Please design the bottom plate for the table stand of a robotic hand. It closes a hollow nylon base, carries the exhibit on four stick-on feet (8 mm across, 1.5 mm thick) and must put at least 200 g at table level.

Take the plate's centre as datum, x to the right, y to the back.

- The base's opening is 83.8 x 79.5 mm at its tightest, with 14 mm corners. Up to 5 mm of thickness is free, between the feet and the ends of the base's posts.
- Posts in the base with M3 inserts bear on the plate at (±20, ±32.5). Their screws come from below.
- A circuit board stands on top, on M3 screws at x -17 and 18.5, y -9 and 22.
- A cable tunnel 25 mm wide comes in from the left as far as x -34. Keep clear of it.

It is used indoors and sometimes wiped with a damp cloth. We need 200 a year.

Weight in little height decides the material. At 5 mm thick the plate has about 30 cm³, which is 237 g in steel and only 82 g in aluminium. Mild steel is cut by laser, so the outline costs nothing extra: 82.5 x 78.5 mm with 13.5 mm corners, at least 0.5 mm clear of the base all round.

A cut-out 26 mm wide runs in to x -33.5 and leaves 0.5 mm along the sides and the end of the cable tunnel, and 0.3 mm at its two corners, where the cut-out is rounded to 1 mm.

The four base screws are countersunk from below. Their heads must end flush, because the feet lift the plate only 1.5 mm off the table. The board's four holes are tapped M3 straight through the 5 mm of steel, so no nuts are needed underneath.

Countersinks and threads are made in a jig after cutting. Zinc plating keeps the plate from rusting when it is wiped.

CAD program (CadQuery, mm):

```python
"""Ballast plate."""

import cadquery as cq

CLEAR = {1.6: 1.8, 2: 2.2, 2.5: 2.8, 3: 3.4}  # clearance holes by thread
SUNK_HEAD = {1.6: 3, 2: 4.48, 3: 6.72}  # ISO 7046 and ISO 10642: across
BASE_WALL = 2.5
NOTCH_W = 20
NOTCH_X = -34
BALLAST, BALLAST_T = (82.5, 78.5, 13.5), 5
BALLAST_SCREWS = [(x, y) for x in (-20, 20) for y in (-32.5, 32.5)]
SEQUENCER_AT = (-5, 6.5)
SEQUENCER_SCREWS = [(x, y) for x in (-12, 23.5) for y in (-15.5, 15.5)]

length, width, corner = BALLAST

notch = (
    cq.Workplane("XY")
    .box(NOTCH_W, NOTCH_W + 2 * BASE_WALL + 1, BALLAST_T, centered=(True, True, False))
    .edges("|Z")
    .fillet(1)
    .translate((NOTCH_X - NOTCH_W / 2 + 0.5, 0, 0))
)

plate = (
    cq.Workplane("XY")
    .box(length, width, BALLAST_T, centered=(True, True, False))
    .edges("|Z")
    .fillet(corner)
    .cut(notch)
    .faces(">Z")
    .workplane(origin=(0, 0, 0))
    .pushPoints([(x + SEQUENCER_AT[0], y + SEQUENCER_AT[1]) for x, y in SEQUENCER_SCREWS])
    .hole(3)  # M3
    .faces("<Z")
    .workplane(origin=(0, 0, 0))
    .pushPoints(BALLAST_SCREWS)
    .cskHole(CLEAR[3], SUNK_HEAD[3], 90)
)

result = plate
```
